The brush roller of our floor robot is an ABS tube, open at its idle end. This part closes the tube and carries it in a ball bearing.

Datum is the tube's end face. The bore there is 19.5 mm and narrows by 0.07 mm over the first 4 mm; the outside is 23.5 mm. A rubber sleeve, at least 26 mm across, ends flush with the tube.

The bearing is a 684: bore 4 mm, outside 9 mm, inner ring 5.6 mm across at its face. It lies from 3.5 to 7.5 mm beyond the datum, in a fixed cap whose face also stands at 3.5 mm. Inside the cap there is room up to 9.4 mm.

The roller turns at up to 1,380 rpm, among dust and hair. A jammed object can push sideways with 7 N at this end. The drive is at the other end. Make it for 300,000 a year.

One round shape does both jobs, so it is a single acetal moulding, parted at its flange.

A hollow spigot reaches 4 mm into the tube. It is about 0.08 mm larger than the bore and has a chamfered end, so it presses in and stays. Its wall is about 1.6 mm, to avoid sinks and to let it give a little.

The flange is 25 mm across and 2 mm thick. It covers the tube's end and the joint with the sleeve, where hair would otherwise creep in, and stays 1.5 mm clear of the cap.

The journal is 4.06 mm, a light press in the bearing, and 4 mm long like the bearing itself. A shoulder of 5.4 mm touches only the inner ring. With 7 N at the bearing's middle, 2 mm from the shoulder, the bending stress is about 2 MPa, so plastic is enough and a steel pin is not needed.

The part in FreeCAD (millimetres):

```python
"""Roller plug. z is the roller's axis, with the origin at the middle of its length: the tube's end face is at z = -83, the spigot points up from it and the journal down."""

import FreeCAD as App
import Part
from FreeCAD import Vector

WALL = 2.0
ROLLER_HALF = 83


def lathe(profile):
    """A profile of (radius, z) points revolved about an upright axis."""
    points = [Vector(x, 0, z) for x, z in profile]
    section = Part.Face(Part.makePolygon(points + points[:1]))
    return section.revolve(Vector(0, 0, 0), Vector(0, 0, 1), 360)


CORE_D = 22


def make_roller_plug():
    r, h = CORE_D / 2, ROLLER_HALF
    return lathe([
        (0, -h - 7.5),
        (1.7, -h - 7.5),
        (2.03, -h - 7.1),
        (2.03, -h - 3.5),
        (2.7, -h - 3.5),
        (2.7, -h - WALL),
        (r + 1.5, -h - WALL),
        (r + 1.5, -h),
        (r - 1.21, -h),
        (r - 1.25, 3.6 - h),
        (r - 1.65, 4 - h),
        (r - 2.8, 4 - h),
        (r - 2.9, -h),
        (0, -h),
    ])


result = make_roller_plug()
Part.show(result)
```
